A toy car has two of these shafts, each with a wheel at both ends, and the rear one also carries a gear in the middle; both are to be the same part, 8,000 a year. From the middle of its length, it turns in plain 2.15 mm bearings between 27.5 and 30 mm out on each side, and the wheels' outer faces lie 43 mm out; each wheel has a 1.61 mm bore for the outer 4 mm and a free 2.1 mm bore behind it, is pushed on by hand with at most 150 N, and must stop by itself in the right place. The gear has a 2.03 mm bore and a hub 8.6 mm long, slides on from one end and must grip only at the middle, against 5 mN m; each tyre may bear 30 N, 41 mm out, and pupils handle the shaft bare.

The bearings call for 2 mm wire. A tyre's 30 N acts 12.25 mm outside the bearing's middle: 30 x 12.25/0.785 = 470 MPa. Soft stainless would take a set, so I use hard-drawn 304, which also stays free of rust in pupils' hands.

The shaft is 86 mm long, flush with the wheels' faces. The outer 4 mm at each end are turned down, since hard-drawn wire is too hard to step on a header, and then get a fine knurl, 1.7 mm over its crests, 0.09 mm more than the wheel's bore. The step behind stops the wheel, so no gauge is needed. A 0.2 mm point starts it.

In the middle, 6 mm are knurled to 2.12 mm, 0.09 mm over the gear's bore. The gear slides freely along the 2 mm wire and grips only there. The knurls are rolled, which raises the crests without removing metal. The front shaft has the same knurl, unused.

The part in FreeCAD (millimetres):

```python
"""Axle."""

import FreeCAD as App
import Part
from FreeCAD import Vector

lead_in = 0.3
width = 86  # over the hubs, and the axles' length
axle_d = 2
journal_d, journal_l, point = 1.7, 4, 0.2  # stepped ends, over their knurls: they pass gear and bearings freely, and the step stops the wheel
seat_d, seat_l = 2.12, 6  # the middle knurl, over its crests
axle_step = (axle_d - journal_d) / 2


def axle_half():
    """The outline over the knurls' crests, from the crown gear's seat to the stepped end at +z."""
    end, r = width / 2, journal_d / 2
    return [(seat_d / 2, seat_l / 2 - lead_in), (axle_d / 2, seat_l / 2), (axle_d / 2, end - journal_l - axle_step),
            (r, end - journal_l), (r, end - point), (r - point, end), (0, end)]


half = axle_half()
points = [Vector(x, 0, z) for x, z in half] + [Vector(x, 0, -z) for x, z in reversed(half)]
profile = Part.Face(Part.makePolygon(points + [points[0]]))
axle = profile.revolve(Vector(0, 0, 0), Vector(0, 0, 1), 360)

result = axle
Part.show(result)
```
